- What it does: stands a 15 g quadcopter level on a table and clips to its belly, to be lifted off with a fingernail.
- Datum: floor, under the aircraft's centre, z up, mm.
- Belly: flat underside at z 3.8, 18.8 wide in x, 20.7 long in y.
- Two pegs hang from it at (0, ±6.8): Ø1.5 for 1.7, then tapering to a tip 2.5 down.
- Two hooks hang at y 0, 2.4 wide and 2.8 long. Their outer faces are at x = ±5.95, and their barbs reach x = ±6.5 and hold whatever lies within 1.1 of the belly.
- Motor cages outside the belly come down to z 5.
- Screw heads sit in the arms above x, y = ±10.5 and should be hidden.
- The maker's moulds have no side slides.
- Quantity: 100,000 a year.

Clipping on and off calls for a plastic that gives, so this is one PP moulding.

A square frame of 1.4 x 1.1 mm bars lies flat against the belly. Its inner faces are at x = ±6.1, so each barb overlaps a side bar by 0.4 mm, and the 1.1 mm thickness just fills the space above the barb. Two eyes, 1.8 mm in bore and 1.7 mm deep, fit the straight part of the pegs and stop the frame shifting.

From posts at the frame's corners, 2 mm round legs run out along the diagonals. They pass under the screw heads and hide all but their edges. They end in Ø3 feet on a 24.6 mm square, wider than the belly.

The hooks end 1.0 mm above the floor, so only the feet touch. The feet are rounded top and bottom by 0.9 mm. The mould parts along the legs and steps up to the frame.

CAD program (FreeCAD, mm):

```python
"""Landing gear."""

import math
import FreeCAD as App
import Part
from FreeCAD import Vector

ARMS = {"front right": 225, "front left": 315, "rear left": 45, "rear right": 135}
BELLY_Z = 3.8
PEG_Y = 6.8
FOOT_AT, FOOT_D, FOOT_H, FOOT_EDGE = 12.3, 3, 2.6, 0.9
POST_AT, POST_D, POST_H, SKID_D, SKID_ROOT, SKID_END = 7.3, 2.7, 2.8, 2, 2.2, 1.45  # the last two are heights
EYE_D, EYE_H, EYE_EDGE = 3.2, 1.7, 0.4
BAR_W, BAR_T, EYE_HOLE_D = 1.4, 1.1, 1.8


def corners(at, z=0):
    """Four places on the diagonals, at x = y = at."""
    out = App.Placement(Vector(at * math.sqrt(2), 0, z), App.Rotation())
    return [App.Placement(Vector(), App.Rotation(Vector(0, 0, 1), angle)) * out for angle in ARMS.values()]


def rod(start, end, diameter):
    path = end - start
    return Part.makeCylinder(diameter / 2, path.Length, start, path)


def square(width, z, height):
    """A square block about the z axis, from z up."""
    return Part.makeBox(width, width, height, Vector(-width / 2, -width / 2, z))


def bottom_edges(shape):
    return [e for e in shape.Edges if e.CenterOfMass.z < shape.BoundBox.ZMin + 0.01]


def make_landing_gear():
    """Origin: the middle, on the floor."""
    foot = Part.makeCylinder(FOOT_D / 2, FOOT_H)
    foot = foot.makeFillet(FOOT_EDGE, [e for e in foot.Edges if isinstance(e.Curve, Part.Circle)])

    post = Part.makeCylinder(POST_D / 2, POST_H, Vector(0, 0, -POST_H))
    post = post.makeFillet(FOOT_EDGE, bottom_edges(post))

    # a square frame that lies against the belly
    frame = square(2 * PEG_Y + BAR_W, BELLY_Z - BAR_T, BAR_T)
    opening = square(2 * PEG_Y - BAR_W, BELLY_Z - BAR_T, BAR_T)
    opening = opening.makeFillet(BAR_W, [e for e in opening.Edges if e.BoundBox.ZLength > BAR_T / 2])
    frame = frame.cut(opening)

    posts = [post.transformed(place.toMatrix()) for place in corners(POST_AT, BELLY_Z)]
    skids = [
        rod(root.Base, end.Base, SKID_D)
        for root, end in zip(corners(POST_AT, SKID_ROOT), corners(FOOT_AT, SKID_END))
    ]
    feet = [foot.transformed(place.toMatrix()) for place in corners(FOOT_AT)]

    # eyes for the belly's pegs
    eye = Part.makeCylinder(EYE_D / 2, EYE_H, Vector(0, 0, BELLY_Z - EYE_H))
    eye = eye.makeChamfer(EYE_EDGE, bottom_edges(eye))
    hole = Part.makeCylinder(EYE_HOLE_D / 2, 2 * BELLY_Z)
    pegs = [Vector(0, PEG_Y, 0), Vector(0, -PEG_Y, 0)]
    eyes = [eye.translated(peg) for peg in pegs]

    gear = frame.multiFuse(posts + skids + feet + eyes).removeSplitter()
    for peg in pegs:
        gear = gear.cut(hole.translated(peg))
    return gear.removeSplitter()


result = make_landing_gear()
Part.show(result)
```
